- Joins forearm and hand of a small robot arm: it pitches on the forearm, and the hand rolls on it.
- Datum: pitch axis along y, y left, x toward the hand, mm.
- Forearm's end: y -10.5 to 7.5, rounded at 12 radius. Pitch range 180°.
- Right: a fixed 7.8 pin on the pitch axis, reaching y -21.
- Left: micro servo on the pitch axis, case 22.8 x 12.2 with its middle at x 5.3, ears seated at y 16.5, screws 27.8 apart.
- Hand: its servo's shaft lies on the x axis. The horn, with a 7.2 hub and an arm 13 x 4.4 pointing right, has its rear face at x 26, a central M2 screw from behind and a second small screw 10 out. The servo's collar starts at x 30.2.
- Load: 0.108 N m in pitch, 0.2 at servo stall.
- 100 a year; every gram here loads the shoulder.

The length decides the pitch servo's load, so the fork is as short as its neighbours allow. The slot's floor is at x 14.5, 2.5 mm beyond the forearm's round end, and the nose stops at 29.7, half a millimetre short of the hand's servo.

The slot is 19 mm wide, 0.5 mm clear on each side. The left cheek is 8.5 mm thick and holds the servo in a window, on a pad under its ears. The right cheek is 9 mm, a long eye for the pin, drilled to 8.1 mm for 0.3 mm of running play.

The roll horn lies in a pocket of its own outline, so the pocket's walls pass the torque and the screws only hold it in. The central screw clamps a 3 mm web; its head goes in through the slot. Toward the nose the sides taper from 36.5 to 24 mm, which saves weight.

Printed flat in PLA, its layers run along the cheeks.

CAD program (build123d, mm):

```python
"""Wrist fork."""

from build123d import *

UP = (Align.CENTER, Align.CENTER, Align.MIN)
DOWN = (Align.CENTER, Align.CENTER, Align.MAX)
SIDES = (-1, 1)  # right, left
SMALL_PILOT = 1.7  # for 2 and 2.2 mm screws
M2_CLEAR = 2.4
M2_HEAD_ROOM = 5
HORN_PLAY = 0.15
WINDOW_PLAY = 0.25
EASE = 0.3
EAR_T = 2.5
HORN_CAP = 1.2
MICRO_L = 22.8
MICRO_W = 12.2
MICRO_EARS = 32.3
MICRO_UP = 6.8
MICRO_AXIS = 6.1
MICRO_COLLAR_H = 4
MICRO_SPLINE_H = 3
MICRO_MID = MICRO_AXIS - MICRO_L / 2
MICRO_HOLES = [(MICRO_MID + a * 27.8 / 2, 0) for a in SIDES]
MICRO_TOP = MICRO_UP + MICRO_COLLAR_H + MICRO_SPLINE_H + HORN_CAP
ARM_HORN_HUB = 7.2
ARM_HORN_W = 4.4
HORN_WEB = 3
WRIST_HORN_L = 13
ARM_HORN_HOLE = (10, 0)
TIP_R = 12
BEAM_RIGHT, BEAM_LEFT = -10.5, 7.5
WRIST_EYE_D = 8.1
WRIST_RIGHT, WRIST_LEFT, WRIST_SIDE_L, WRIST_EDGE, WRIST_SLOT_END, WRIST_GAP = -20, 16.5, 23.5, 4, 14.5, 0.5
PALM_X = 41
WRIST_NOSE = PALM_X - MICRO_UP - MICRO_COLLAR_H - WRIST_GAP


def facing(origin, z_dir, x_dir):
    return Plane(origin=origin, x_dir=x_dir, z_dir=z_dir).location


def bevelled_section(right, left, half, edge):
    return [(right + edge, -half), (left - edge, -half), (left, edge - half), (left, half - edge),
            (left - edge, half), (right + edge, half), (right, half - edge), (right, edge - half)]


def drill_at(places, diameter, depth, lead_in=0):
    """Cuts holes from each place along its -z."""
    with Locations(*places):
        Cylinder(diameter / 2, depth, align=DOWN, mode=Mode.SUBTRACT)
        if lead_in:
            Cone(diameter / 2, diameter / 2 + lead_in, lead_in, align=DOWN, mode=Mode.SUBTRACT)


PITCH_SERVO = facing((0, WRIST_LEFT + EAR_T, 0), (0, -1, 0), (-1, 0, 0))
WRIST_PIN_EYE = facing((0, WRIST_RIGHT, 0), (0, -1, 0), (1, 0, 0))
ROLL_SERVO = facing((PALM_X, 0, 0), (-1, 0, 0), (0, 1, 0))
ROLL_HORN = ROLL_SERVO * Rot(0, 0, 180)
FLIP = Rot(180, 0, 0)


def on_ears(servo, holes, z=EAR_T):
    return [servo * Pos(x, y, z) * FLIP for x, y in holes]


def cut_servo_seat(servo, length, width, mid, depth, holes, pilot, pilot_depth):
    """Window and pilot holes for a servo whose ears lie with their upper face on the piece."""
    with Locations(servo * Pos(mid, 0, EAR_T - 1)):
        Box(length + 2 * WINDOW_PLAY, width + 2 * WINDOW_PLAY, depth + 1, align=UP, mode=Mode.SUBTRACT)
    with Locations(servo * Pos(mid, 0, EAR_T) * Rot(90, 0, 0)):  # lead-in
        x, z = length / 2 + WINDOW_PLAY, width / 2 + WINDOW_PLAY
        Wedge(2 * (x + EASE), EASE, 2 * (z + EASE), EASE, EASE, 2 * x + EASE, 2 * z + EASE, align=(Align.CENTER, Align.MIN, Align.CENTER), mode=Mode.SUBTRACT)
    drill_at(on_ears(servo, holes), pilot, pilot_depth)


def cut_arm_horn_seat(horn, reach, arm=WRIST_HORN_L):
    """Keyed pocket for an arm horn, and the way for its screw, which clamps a web of the link."""
    with Locations(horn * Pos(0, 0, MICRO_TOP)):
        Cylinder(ARM_HORN_HUB / 2 + HORN_PLAY, 5, align=DOWN, mode=Mode.SUBTRACT)
        Box(arm + HORN_PLAY, ARM_HORN_W + 2 * HORN_PLAY, 5, align=(Align.MIN, Align.CENTER, Align.MAX), mode=Mode.SUBTRACT)
        Cylinder(M2_CLEAR / 2, HORN_WEB, align=UP, mode=Mode.SUBTRACT)
    with Locations(horn * Pos(0, 0, MICRO_TOP + HORN_WEB)):
        Cylinder(M2_HEAD_ROOM / 2, reach, align=UP, mode=Mode.SUBTRACT)


taper = WRIST_NOSE - WRIST_SIDE_L
with BuildPart() as fork:
    for x, inset in ((0, 0), (WRIST_SIDE_L, 0), (WRIST_NOSE, taper)):
        with BuildSketch(Plane.YZ.offset(x)):
            Polygon(*bevelled_section(WRIST_RIGHT + inset, WRIST_LEFT - inset, TIP_R, WRIST_EDGE), align=None)
    loft(ruled=True)
    with BuildSketch(Plane.YZ):
        Polygon((WRIST_LEFT, 0), *bevelled_section(WRIST_RIGHT, WRIST_LEFT, TIP_R, WRIST_EDGE)[3:7], (WRIST_RIGHT, 0), align=None)
    revolve(axis=Axis((0, 0, 0), (0, -1, 0)), revolution_arc=180)
    with Locations(PITCH_SERVO * Pos(MICRO_MID, 0, EAR_T)):  # pad under the servo's ears
        Box(MICRO_EARS + 1, MICRO_W - 2, WRIST_EDGE + 1, align=UP)
    with BuildSketch() as slot:
        with Locations((WRIST_SLOT_END, (BEAM_RIGHT + BEAM_LEFT) / 2)):
            Rectangle(3 * TIP_R, BEAM_LEFT - BEAM_RIGHT + 2 * WRIST_GAP, align=(Align.MAX, Align.CENTER))
        fillet(slot.vertices(), 1.2)
    extrude(amount=TIP_R, both=True, mode=Mode.SUBTRACT)
    cut_servo_seat(PITCH_SERVO, MICRO_L, MICRO_W, MICRO_MID, WRIST_LEFT - BEAM_LEFT, MICRO_HOLES, SMALL_PILOT, 6.5)
    drill_at([WRIST_PIN_EYE], WRIST_EYE_D, BEAM_RIGHT - WRIST_RIGHT, 0.3)
    cut_arm_horn_seat(ROLL_HORN, WRIST_NOSE)
    drill_at(on_ears(ROLL_HORN, [ARM_HORN_HOLE], MICRO_TOP), SMALL_PILOT, 6.5)

result = fork.part
```
